A robot stands on a square column, and this part is one side of it.

- Column: 780 mm square outside. All four sides are to be the same piece.
- Below: a foot plate whose upper face lies 20 mm above the floor. It is larger than the column all round.
- Above: a top plate, 804 mm square, whose underside lies 472 mm above the floor.
- Load at the foot of the column: 35 kN·m of overturning moment from any side, plus 18 kN of weight.
- Indoors in a foundry, with wash-down and die spray.
- 4,000 a year.

The side has to fill 452 mm between the plates, and four equal pieces must close a 780 square. I let each one butt against the inner face of the next, so its width is 780 less one thickness.

Strength hardly matters. With 6 mm plate the column's section modulus is about 4.8 million mm³, so 35 kN·m gives 7 MPa, and the weight adds 1. Buckling of the flat panel decides. At 6 mm a panel this wide buckles near 46 MPa, five times the load. At 3 mm the limit falls to 11 MPa while the stress doubles to 17, and the wall would buckle.

The piece is therefore a plain rectangle of S235, 774 × 452 × 6. It is laser-cut, so its edges are straight enough to weld without preparation, and it has no holes or bends. Paint goes on after welding.

The model, in OpenSCAD:

```openscad
// Pedestal wall, drawn lying flat: x runs from the column's middle, y is the height above the floor, and the inner face lies on z = 0.

$fn = 96;

PEDESTAL_H = 500;
PEDESTAL_PLATE = 30;
PEDESTAL_WALL = 6;
COLUMN_W = 780;
PEDESTAL_TOP = PEDESTAL_PLATE - 2;  // the top plate's thickness under the robot's four feet, where it is milled level after welding
FOOT_PLATE_T = 20;
thickness = PEDESTAL_WALL;

translate([-COLUMN_W / 2, FOOT_PLATE_T, 0])
    cube([COLUMN_W - PEDESTAL_WALL, PEDESTAL_H - PEDESTAL_TOP - FOOT_PLATE_T, thickness]);
```
